Inside the screwed-on nose of a hand-held pipette controller, a removable holder must grip pipettes with mouth ends of 4.0 to 8.0 mm, pushed in with 25 N at most, and join them airtight to a disc filter. It stands on a lip with a 12 mm opening, in a bore that widens evenly from 16.0 mm at the lip to 18.0 mm at the top; the filter's flat underside comes down to 32.5 mm above the lip, with a central spigot 7.5 mm long, 4.4 mm across at its root and 4.0 mm at its tip. Air at up to 30 kPa pushes an 8 mm end out with 1.5 N (0.03 N/mm² × 50 mm²), an overfill wets the holder, so it is taken out by hand and steamed at 121 °C, and 10,000 are needed a year.

One part has to fit ends from 4.0 to 8.0 mm, seal on the filter and go through steam. Silicone stretches that far and bears 121 °C. It is pressed over two cores that meet at the throat, which keeps flash out of the tapers.

The bore tapers from 9.3 to 4.3 mm over 22 mm, so an 8.0 mm end touches 5.7 mm in. A 4.0 mm end passes the taper into a 3.4 mm throat, where the filter's spigot stops it. The throat is only 2.1 mm long, so its hold is to be tested.

The socket above is 0.35 to 0.55 mm narrower than the spigot and seals by stretch. The holder is 33.0 mm long in a 32.5 mm space, so the filter squeezes it against the lip.

Five ribs centre it in the nose. Only the top one is tight, by 0.2 mm on diameter; the others have 0.2 mm of play, so the holder can be pushed out from the tip without dragging all the way.

The model, in FreeCAD:

```python
"""Pipette holder. A ribbed sleeve: the pipette wedges in its taper, the filter's spigot in its top. Only the top rib is tight in the nosepiece.
z = 0 lies 41.2 mm above the lip that the holder stands on"""

import FreeCAD as App
import Part
from FreeCAD import Vector

PLAY = 0.1
COLLAR_H = 10
NOSE_L = 43
CONE_D = 21.5
TIP_D = 19.5
NOSE_WALL = 1.8
FILTER_Z = -8.7
SPIGOT_L = 7.5
LUER_TIP = 3.96
LUER_TAPER = 0.06
GRIP_MOUTH, GRIP_END, GRIP_L = 9.3, 4.3, 22  # serological pipette nose, for mouth ends of 4.8 and 8.0
THROAT_D, STRETCH, NIP = 3.4, 0.4, 0.5  # the throat grips mouth ends of 4.0; silicone is so much too narrow and too long
HOLDER_Z = NOSE_WALL - NOSE_L


def turned(*points):
    """A solid of revolution about z, from (diameter, z)."""
    profile = [Vector(d / 2, 0, z) for d, z in points]
    face = Part.Face(Part.makePolygon(profile + profile[:1]))
    return face.revolve(Vector(0, 0, 0), Vector(0, 0, 1), 360)


def cone_bore(z):
    """The inside diameter of the nosepiece's cone."""
    return TIP_D - 2 * NOSE_WALL + (CONE_D - TIP_D) * (z + NOSE_L) / (NOSE_L - COLLAR_H)


ribs = {0: 0.2, 7: 0.2, 14: 0.2, 21: 0.2, 28: -0.2}  # height: play
skin = [(cone_bore(HOLDER_Z + z) - gap, HOLDER_Z + z) for rib, play in ribs.items() for z, gap in ((rib, play), (rib + 2, play), (rib + 2.8, 3), (rib + 6.2, 3))][:-1]
root, tip = LUER_TIP + LUER_TAPER * SPIGOT_L, FILTER_Z - SPIGOT_L - PLAY

result = turned(*skin, (cone_bore(FILTER_Z) - 3.4, FILTER_Z + NIP), (root + 0.4, FILTER_Z + NIP), (root - STRETCH, FILTER_Z - 0.8), (THROAT_D, tip),
              (THROAT_D, HOLDER_Z + GRIP_L + 0.8), (GRIP_END, HOLDER_Z + GRIP_L), (GRIP_MOUTH, HOLDER_Z))
Part.show(result)
```
